Two upright guide posts keep a robot's lift from moving sideways. Each needs a foot that holds it square to the frame.

Datum: the post's axis, and the machined pad it stands on. x points outward, y along the robot.
- Post: hardened steel with a ground seat of 28.03 diameter. It continues below the foot as a 20 mm pilot in the frame.
- Frame: 7 mm steel at the pad, tapped M8 at x ±10, y ±37.
- Side force on the post: up to 1.3 kN along y, 190 mm above the pad, when the robot brakes while the rack turns. Across, far less.
- Room: a wall 21 mm outward in x, and a gear rim 27 mm inward from 29 mm up.
- The post must stand square to the pad, since the lift's bushes slide on it.
- 600 a year.

The force comes along y and the room is short along x, so the foot is long and narrow: 96 x 36. The moment at the pad is 1.3 x 190 = 247 N m. Over screw rows 74 apart, that pulls each M8 by about 1.7 kN, which its preload covers easily.

The post is pressed into a boss 35 high. The moment then presses the bore's ends with roughly 40 MPa. In the 13 mm flange alone it would be near 300, and the post would work loose.

I mill it from bright square bar of C45 and blacken it. The sole is faced and the seat bored in one set-up, which makes them square to each other; the flanges are cut in a second. The boss is 48 long, so the screw heads stand clear of it. Beside the bore 4 mm of wall remain, on the sides that carry little.

CAD program (CadQuery, mm):

```python
"""Post foot. Long in y, the way that braking and the deck's torque push the post."""

import cadquery as cq

POST_SEAT_D = 28
POST_FOOT, POST_BOSS, POST_FLANGE_T, POST_BOLTS = (36, 96, 35), 48, 13, (20, 74)
CLEAR = {3: 3.4, 4: 4.5, 5: 5.5, 6: 6.6, 8: 9, 10: 11}
BASE = (True, True, False)


width, length, height = POST_FOOT
foot = (
    cq.Workplane("XY")
    .box(width, length, POST_FLANGE_T, centered=BASE)
    .union(cq.Workplane("XY").box(width, POST_BOSS, height, centered=BASE))
)
foot = foot.faces(">Z").workplane(origin=(0, 0, height)).hole(POST_SEAT_D)
foot = foot.faces(">Z").edges("%CIRCLE").chamfer(0.4)
foot = (
    foot.faces("<Z")
    .workplane(origin=(0, 0, 0))
    .rarray(*POST_BOLTS, 2, 2)
    .hole(CLEAR[8])
)

result = foot
```
